The upper surface of a survey drone's left outer wing is needed 40 times a year: 1,505 mm of span, a chord that falls from 500 to 340 mm, a leading edge 14 mm further aft at the tip, and a section about 51 mm high above the chord plane at the root. From its inner end, nine ribs support it at 4, 130, 290, 440, 590, 730, 870, 1,190 and 1,501.5 mm, with stringers and the aileron's hinge spar mostly within 60 mm of each other and at most about 100 mm apart ahead of the aileron; it meets the lower skin in the chord plane, and the aileron, hinged 100 mm ahead of the trailing edge, fills the rear from 490 mm outward. A metal spar, an open channel whose top lies 4 to 7 mm below the skin, takes the bending but hardly any twist, air pulls on the skin with about 2 kPa at 3.8 g, and it stands in full sun; tooling money is short.

The spar takes the bending, but an open channel is soft in twist, so the upper and lower skins, glued into a closed tube, have to carry the twist as well as hold their shape. At 3.8 g the panel's lift, about 1,260 N some 65 mm ahead of the spar, twists the root with about 80 N·m; round 23,000 mm² of section that is about 1.5 MPa of shear in a 1.2 mm sheet, which ABS bears. Sheet ABS of 1.2 mm, vacuum-formed over one tool, costs far less to tool than a laminate. Across the widest bay, 100 mm, 2 kPa bends it to about 7 MPa.

Parting the wing in the chord plane makes the skin an open, shallow shell that lifts straight off its tool. Its front edge stops 0.08 mm above that plane, which leaves half of the glue line to the lower skin.

After forming it is trimmed to the trailing edge. From 488 mm outward it is cut back to the aileron's hinge line, which gives the aileron 2 mm at its inner end. The notch's inner corner has a 3.5 mm radius, because a sharp one would start a crack. Sun and full load together may still ripple the sheet.

CAD program (FreeCAD, mm):

```python
"""Left upper panel skin."""

import math
import FreeCAD as App
import Part
from FreeCAD import Vector

SKIN = 1.2
RIM = 0.08  # half the bond line between two half shells
OVERRUN, SKIRT = 20, 6  # how far a shell's inside runs on past its ends and its parting
WING_TOP, WING_BOTTOM = (0.21, 0.68, 0.212), (0.23, 0.45, 0.076)
CHORD = 500
PANEL_X = 910
PANEL_SPAN = 1505
TIP_LE = 14
TIP_CHORD = 340
AILERON_HINGE = 100
AILERON_X = (1400, PANEL_X + PANEL_SPAN - 3)
Z = Vector(0, 0, 1)


def solve(f, low, high):
    """Where the rising function f passes zero."""
    for _ in range(40):
        low, high = ((low + high) / 2, high) if f((low + high) / 2) < 0 else (low, (low + high) / 2)
    return (low + high) / 2


def ordinate(shape, u):
    nose, flat, slope = shape
    if u >= flat:
        return slope * (1 - u)
    mean, end = (slope * (1 - flat) - nose * flat**0.5) / flat, -slope - nose / (2 * flat**0.5)
    return nose * u**0.5 + (2 * mean - end) * u + (end - mean) / flat * u * u


def tangent_arc(a, way, b):
    """The arc from a to b that leaves a along the unit vector way, and its direction at b."""
    chord = (b - a).normalize()
    along = way.dot(chord)
    middle = (a + b) * 0.5 + (way - chord * along) * ((b - a).Length / 2 / (1 + along))
    return Part.Arc(a, middle, b).toShape(), chord * (2 * along) - way


def two_arcs(a, way_a, b, way_b):
    reach = solve(lambda d: 2 * d - (b - a - (way_a + way_b) * d).Length, 0, (b - a).Length)
    joint = (a + b + (way_a - way_b) * reach) * 0.5
    first, way = tangent_arc(a, way_a, joint)
    second, _ = tangent_arc(joint, way, b)
    return first, second


def foil(shape, x, le, chord, out, sweep):
    """A closed section at x, `out` from the skin's inside: the nose in tangent arcs, then the straight run past the trailing edge."""

    def raw(t):
        u = shape[1] * t * t
        return Vector(x, le + chord * u, chord * ordinate(shape, u))

    def knot(t):
        way = (raw(t + 1e-6) - raw(t - 1e-6)).normalize() if t else Vector(0, 0, 1)
        return raw(t) + Vector(0, -way.z, way.y) * (out * math.hypot(1, way.z * sweep)), way

    knots = [knot(t) for t in (0, 0.15, 0.35, 0.62, 1)]
    edges = [arc for a, b in zip(knots, knots[1:]) for arc in two_arcs(*a, *b)]
    head, end = knots[0][0], knots[-1][0]
    run = Vector(x, le + chord, 0) - raw(1)
    tail = end + run * (1 + 8 / run.Length)
    path = [end, tail, Vector(x, tail.y + 1, -SKIRT), Vector(x, head.y - 0.3, -SKIRT), head]
    edges += [Part.LineSegment(a, b).toShape() for a, b in zip(path, path[1:])]
    return Part.Wire(edges)


def half_wing(shape, root, tip, out):
    """One side of a panel between two stations (x, leading edge, chord), run on past its ends and its parting."""
    span, sections = tip[0] - root[0], []
    for t in (-OVERRUN / span, 1 + OVERRUN / span):
        x, le, chord = (a + (b - a) * t for a, b in zip(root, tip))
        sections.append(foil(shape, x, le, chord, out, (tip[1] - root[1]) / span))
    return Part.makeLoft(sections, True, True)


def wing_skin(shape, root, tip, y0, y1):
    """One skin between its two stations, from y0 to y1."""
    block = Part.makeBox(tip[0] - root[0], y1 - y0, 100 - RIM, Vector(root[0], y0, RIM))
    return half_wing(shape, root, tip, SKIN).common(block).cut(half_wing(shape, root, tip, 0))


PANEL = ((0, 0, CHORD), (PANEL_SPAN, TIP_LE, TIP_CHORD))


def hinge_y(x, z):
    """In the panel's frame: y of the plane through the aileron's hinge line."""
    edge = Vector(PANEL_SPAN, TIP_LE + TIP_CHORD - CHORD, 0).normalize()
    upper, lower = (math.atan(s[2] / edge.x) for s in (WING_TOP, WING_BOTTOM))
    aft = Z.cross(edge) * math.cos((upper - lower) / 2) - Z * math.sin((upper - lower) / 2)
    origin = Vector(0, CHORD, 0) - aft * AILERON_HINGE
    return origin.y - (aft.x * (x - origin.x) + aft.z * (z - origin.z)) / aft.y


def panel_openings(amount):
    """The trailing edge and the aileron's place, cut `amount` up and down."""

    def edge(x):
        return CHORD - 1 + (TIP_LE + TIP_CHORD - CHORD) * x / PANEL_SPAN

    inner, outer, z = AILERON_X[0] - PANEL_X - 2, PANEL_SPAN + 30, 20
    corner = Vector(inner, hinge_y(inner, z), 0)
    outline = [
        (inner, edge(inner)),
        (corner.x, corner.y),
        (outer, hinge_y(outer, z)),
        (outer, CHORD + 40),
        (-30, CHORD + 40),
        (-30, edge(-30)),
        (inner, edge(inner)),
    ]
    profile = Part.Face(Part.makePolygon([Vector(x, y, -amount) for x, y in outline]))
    openings = profile.extrude(Vector(0, 0, 2 * amount))
    corner_edges = [e for e in openings.Edges if e.CenterOfMass.distanceToPoint(corner) < 0.01]
    return openings.makeFillet(3.5, corner_edges)


skin = wing_skin(WING_TOP, *PANEL, -10, CHORD + 5)
result = skin.cut(panel_openings(120))
Part.show(result)
```
